A slow hydraulic motor turns oil pressure into torque by pushing 22 mm steel balls up against a wavy track, and each ball needs a piston under it that lets it roll while it passes on 8.7 kN at 250 bar and takes about 5 kN sideways. Measured from the ball's centre at the bottom of its 12.5 mm stroke, the piston's cylinder, 21 mm across, reaches from 8.5 to 32 mm below, and a 25 mm guide lies above it up to 6.5 mm over the centre; a 15 mm spring pushes from the cylinder's floor, and a bought steel ring, 21 mm across and 1.5 wide, seals the bore. Oil comes in through a port in the cylinder's wall, whose mouth reaches up to 24.7 mm below that centre and which the ring must not cross, and a 5 mm notch down the guide's wall vents the guide's foot. It makes 180 strokes a minute in oil, and 5,600 are needed a year.

The ball rolls under load in its seat, and a dry seat would wear out. A 1.5 mm hole therefore leads pressure oil into a 16 mm pocket under the ball. The pocket alone carries 201 of the plunger's 346 mm², or 58% of the thrust, and the film round it adds to that. The seat is a touch larger than the ball, so that its mouth neither pinches nor seals.

The sideways force goes into a head 24.95 mm across and 8 mm long, which runs in the guide and spares the sealing ring. Below it the plunger is 20.95 mm, with the ring's groove near its foot. A 15.5 mm pocket, 14 mm deep, houses the spring and keeps the whole piston to 28 mm below the ball's centre.

Head and plunger are turned from 42CrMo4 in one chucking, then hardened, ground and phosphated to help them run in.

The part in FreeCAD (millimetres):

```python
"""Piston. It is hardened, ground and phosphated. The ball is larger than the plunger, so that the oil under it takes most of the load off the seat."""

import math
import FreeCAD as App
import Part
from FreeCAD import Vector

BREAK = 0.5
CYLINDER_D, GUIDE_D, BALL_D = 21, 25, 22
PISTON_L, PISTON_HEAD_L, PISTON_PLAY, PHOSPHATE_T = 28, 8, 0.05, 0.005  # the play is 0.04 once it is coated
SEAT_PLAY = 0.025  # gauged to 0.01 to 0.04 once it is coated: the ball beds on the pocket's rim, and the seat's mouth neither pinches nor seals it
SEAT_R = (BALL_D + SEAT_PLAY) / 2 + PHOSPHATE_T
OIL_POCKET_D, OIL_POCKET, OIL_POCKET_ROOT, OIL_HOLE_D = 16, 11.5, 0.5, 1.5  # oil in the pocket and the film round it carry 70% of the piston's thrust
SPRING_POCKET_D, SPRING_POCKET = 15.5, 14
RING_Z = -23.2
RING_GROOVE_D = 19
RING_GROOVE_W = 1.6


def half_section(*outline):
    """Half the section of a turned piece, from (radius, height) corners; a third number rounds that corner, which must be square."""
    points = [Vector(corner[0], 0, corner[1]) for corner in outline]
    corners = []
    for i, corner in enumerate(outline):
        start = middle = end = points[i]
        if len(corner) == 3:
            radius = corner[2]
            back = (points[i - 1] - points[i]).normalize() * radius
            ahead = (points[(i + 1) % len(points)] - points[i]).normalize() * radius
            start, end = points[i] + back, points[i] + ahead
            middle = points[i] + (back + ahead) * (1 - math.sqrt(0.5))
        corners.append((start, middle, end))
    edges = []
    for (start, middle, end), (next_start, _, _) in zip(corners, corners[1:] + corners[:1]):
        if start != end:
            edges.append(Part.Arc(start, middle, end).toShape())
        edges.append(Part.LineSegment(end, next_start).toShape())
    return Part.Face(Part.Wire(edges))


def groove(r, floor, z, width, *root):
    """The corners of a groove from z upward; a further number rounds its roots."""
    return [(r, z), (floor, z, *root), (floor, z + width, *root), (r, z + width)]


head, plunger = (GUIDE_D - PISTON_PLAY) / 2, (CYLINDER_D - PISTON_PLAY) / 2
piston = half_section(
    (0, -PISTON_L), (plunger - BREAK, -PISTON_L), (plunger, BREAK - PISTON_L), *groove(plunger, RING_GROOVE_D / 2, RING_Z - RING_GROOVE_W / 2, RING_GROOVE_W),
    (plunger, -PISTON_HEAD_L, 0.4), (head - BREAK, -PISTON_HEAD_L), (head, BREAK - PISTON_HEAD_L), (head, -BREAK), (head - BREAK, 0),
    (OIL_POCKET_D / 2, 0), (OIL_POCKET_D / 2, -OIL_POCKET, OIL_POCKET_ROOT), (0, -OIL_POCKET)).revolve(Vector(0, 0, 0), Vector(0, 0, 1), 360)
piston = piston.cut(Part.makeSphere(SEAT_R))
piston = piston.cut(Part.makeCylinder(OIL_HOLE_D / 2, PISTON_L, Vector(0, 0, -PISTON_L)))
piston = piston.cut(Part.makeCylinder(SPRING_POCKET_D / 2, SPRING_POCKET, Vector(0, 0, -PISTON_L)))

result = piston
Part.show(result)
```
